A Hall sensor watches three magnets in the face of a worm wheel, to tell a camera where its tilt stands. We need the bracket that holds it. Take the wheel's axis as origin, and heights from the wheel's mid-plane. The sensor is centred at (0, −21.5) mm. It is 10 × 8 mm, 13 mm high, weighs 2 g, has an M3 thread in its base, and must end 2 mm short of the wheel's face, which is at 6 mm.

The bracket is fixed to a milled wall whose end face lies at 21 mm and covers x from 21 to 43 and y from −28 to −17. It has M3 threads, 6 mm deep, at (25.5, −22.5) and (38.5, −22.5). A shaft of 29 mm diameter turns at the origin. The space is closed and dry. Yearly need: 40.

The sensor's height settles the shape. Wheel face, gap and sensor add up to 6 + 2 + 13 = 21 mm, which is also the height of the wall's face. A flat plate therefore carries both, with no bend and no tolerance from one.

It is a strip of 48 × 12 mm, laser-cut from 3 mm 5052-H32 and tumbled to take off the burrs. Aluminium doesn't disturb the magnets' field, as steel would. The strip overhangs the wall by 26 mm, and at 3 mm thick it is far stiffer than a 2 g sensor needs.

Its inner edge runs 16 mm from the axis, which leaves 1.5 mm to the turning shaft. The free end reaches 5 mm past the sensor's centre, so the whole base is supported. Three 3.4 mm holes take M3 screws. Two of them hold the strip to the wall, so it can't turn.

CAD program (FreeCAD, mm):

```python
"""Tilt sensor stay. x and y run from the wheel's axis. z = 0 is the face that bears on the wall and carries the sensor, 21 mm from the wheel's mid-plane; the wheel lies toward +z."""

import FreeCAD as App
import Part
from FreeCAD import Vector

MAGNET_R = 20.5
CRADLE_WALL_X = (21, 43)
CRADLE_WALL_Y = (-28, -17)
STAY_SCREWS = [(25.5, -22.5), (38.5, -22.5)]
SENSOR_STAY_T = 3
CLEAR = {2.5: 2.9, 3: 3.4, 4: 4.5, 5: 5.5, 6: 6.6, 8: 9, 10: 11, 12: 13.5}

part = Part.makeBox(CRADLE_WALL_X[1] + 5, 12, SENSOR_STAY_T, Vector(-5, CRADLE_WALL_Y[0], -SENSOR_STAY_T))
corners = [e for e in part.Edges if e.BoundBox.ZLength > SENSOR_STAY_T / 2]
part = part.makeFillet(2, corners)

for x, y in [*STAY_SCREWS, (0, -MAGNET_R - 1)]:
    part = part.cut(Part.makeCylinder(CLEAR[3] / 2, SENSOR_STAY_T + 2, Vector(x, y, -SENSOR_STAY_T - 1)))

result = part
Part.show(result)
```
